Users of our hopping drone change packs between flights, without tools. Please design the holder; 50 a year.

Datum: the top of the circuit board that carries it, on the leg's axis, +y to the rear. Threaded studs and 3.2 mm round posts, screwed down from above, stand at (±14.5, ±14.5) and can clamp the holder.

Packs weigh 28 g and are 61 to 63 mm long, up to 18 mm wide and about 14 mm high. Two leads leave the rear end, 9.5 and 12.5 mm up, and plug in behind the holder. An 8 mm strap will go round pack and holder at y = −7.7, where the board has a window.

The board ends in front at y = −17.5. Another board, its top 6.7 mm below the datum, reaches forward to y = −43 between x = −2 and +10.4. A switch on the board that carries the holder has its face at x = +10.45, from y = −3 to +7. A temperature sensor at (0, 2) must see the pack. Landings reach 40 g, and the pack needs air.

A pack that is laid in from above suits quick changes, so this is an open tray, printed in PA12 powder without tooling. A landing presses the pack down with 0.028 × 9.81 × 40 = 11 N, most of which the floor passes straight to the board. The front 41 − 17.5 = 23.5 mm of the tray overhangs the board. A 62 mm pack has 17.7 mm of its length there, which puts 11 × 17.7 / 62 = 3.14 N on the overhang, or 3.14 × 17.7 / 2 = 28 N·mm at the board's edge. The two side walls alone have 2 × 0.9 × 6.5² / 6 = 12.7 mm³, so they see 2.2 MPa, which is little for PA12.

The tray is 69 mm long and 66.3 mm inside. With 6 mm foam at the front, packs of 61 to 63 mm all sit tight. The inside width is 18.7 mm. With 0.9 mm walls the outside comes to 20.5 mm, just clear of the switch.

The front is full height, 16 mm, with five louvre slots. The foam covers these from inside, so the pack gets its air at the open top. Behind the front the walls sweep down to 6.5 mm, so the leads pass over the rear wall. Two cheeks, 13 mm high, steady the pack's sides further up.

Feet 0.8 mm thick go under the four posts, which clamp the tray. The floor has a slot for the strap, a 4 mm hole over the sensor and a window under the pack's front. The window is no use for pushing the pack out: the lower board leaves 6.7 mm beneath it, too little for a finger. The pack is lifted by its sides, which stand 0.9 + 14 − 6.5 = 8.4 mm above the walls.

CAD program (CadQuery, mm):

```python
"""Battery case. Origin on the deck, on the leg's axis. The pack is laid in from above, its leads over the low back wall."""

import cadquery as cq

M2_HOLE = 2.2
STACK_PITCH = 29
CASE_W, CASE_H, CASE_R, CASE_WALL = 20.5, 16, 3.3, 0.9
CASE_BACK, CASE_L, CASE_END, CASE_FACE = 28, 69, 1.2, 1.5  # for packs 61 to 63 long, to 18 wide and of any height
CASE_FRONT = CASE_BACK - CASE_L
COWL_L, COWL_SWEEP, SIDE_H = 4, 14, 6.5
FLOOR_WINDOW_Y, FLOOR_WINDOW = -28, (10, 14)  # under the pack's front; no room for a finger below it
THERMISTOR_AT, THERMISTOR_HOLE = (0, 2), 4
VENT_W, VENT_H, VENT_R, VENT_SLOTS, VENT_PITCH, VENT_GAP, VENT_SINK = 11.5, 10, 2, 5, 2.25, 0.9, 0.6
CHEEK_W, CHEEK_H, CHEEK_T = 25.2, 13, 2
CASE_FOOT_W, CASE_FOOT_T = 4.6, 0.8
STRAP_Y = -7.7
STRAP_W = 8
ON_BASE = (True, True, False)

front = cq.Plane(origin=(0, CASE_FRONT, CASE_H / 2), xDir=(1, 0, 0), normal=(0, -1, 0))
cowl = CASE_FRONT + COWL_L

case = (
    cq.Workplane(front)
    .rect(CASE_W, CASE_H)
    .extrude(-CASE_L)
    .edges("|Y")
    .fillet(CASE_R)
    .faces("|Y")
    .edges()
    .fillet(0.8)
)

side = (
    cq.Workplane("YZ")
    .workplane(offset=-CASE_W)
    .polyline([
        (cowl, CASE_H + 1),
        (cowl, CASE_H - CASE_R),
        (cowl + COWL_SWEEP, SIDE_H),
        (CASE_BACK, SIDE_H),
        (CASE_BACK, CASE_H + 1),
    ])
    .close()
    .extrude(2 * CASE_W)
    .edges(cq.selectors.NearestToPointSelector((0, cowl + COWL_SWEEP, SIDE_H)))
    .fillet(10)
)
case = case.cut(side)

cheeks = (
    cq.Workplane("XY")
    .box(CHEEK_W, CHEEK_T, CHEEK_H, centered=ON_BASE)
    .edges("|Y and >Z")
    .fillet(2)
    .translate((0, STACK_PITCH / 2, 0))
)
case = case.union(cheeks)

# feet under the top posts
feet = (
    cq.Workplane("XY")
    .rarray(1, STACK_PITCH, 1, 2)
    .slot2D(STACK_PITCH + CASE_FOOT_W, CASE_FOOT_W)
    .extrude(CASE_FOOT_T)
)
ribs = (
    cq.Workplane("XY")
    .rarray(1, STACK_PITCH, 1, 2)
    .box(CHEEK_W, CASE_FOOT_W, 2 * CASE_WALL, centered=ON_BASE)
)
holes = (
    cq.Workplane("XY")
    .rarray(STACK_PITCH, STACK_PITCH, 2, 2)
    .circle(M2_HOLE / 2)
    .extrude(CASE_H)
)
case = case.union(feet).union(ribs).cut(holes)

cavity = (
    cq.Workplane(front)
    .workplane(offset=-CASE_FACE)
    .rect(CASE_W - 2 * CASE_WALL, CASE_H - 2 * CASE_WALL)
    .extrude(CASE_FACE + CASE_END - CASE_L)
    .edges("|Y")
    .fillet(CASE_R - CASE_WALL)
)
case = case.cut(cavity)

strap = cq.Workplane("XY").center(0, STRAP_Y).rect(CHEEK_W, STRAP_W + 0.6).extrude(CASE_R)
window = (
    cq.Workplane("XY")
    .center(0, FLOOR_WINDOW_Y)
    .rect(*FLOOR_WINDOW)
    .extrude(CASE_R)
    .edges("|Z")
    .fillet(3)
)
thermistor = cq.Workplane("XY").center(*THERMISTOR_AT).circle(THERMISTOR_HOLE / 2).extrude(CASE_R)
case = case.cut(strap).cut(window).cut(thermistor)

sink = (
    cq.Workplane("ZX", origin=(0, CASE_FRONT, CASE_H / 2))
    .placeSketch(
        cq.Sketch()
        .rect(VENT_H + 2 * VENT_SINK, VENT_W + 2 * VENT_SINK)
        .vertices()
        .fillet(VENT_R + VENT_SINK)
    )
    .extrude(VENT_SINK, taper=40)
)
vent = (
    cq.Workplane(front)
    .rect(VENT_W, VENT_H)
    .extrude(-CASE_FACE)
    .edges("|Y")
    .fillet(VENT_R)
)
slots = (
    cq.Workplane(front)
    .rarray(1, VENT_PITCH, 1, VENT_SLOTS)
    .rect(CASE_W, VENT_GAP)
    .extrude(-CASE_FACE)
    .intersect(vent)
)
case = case.cut(sink).cut(slots)

result = case
```
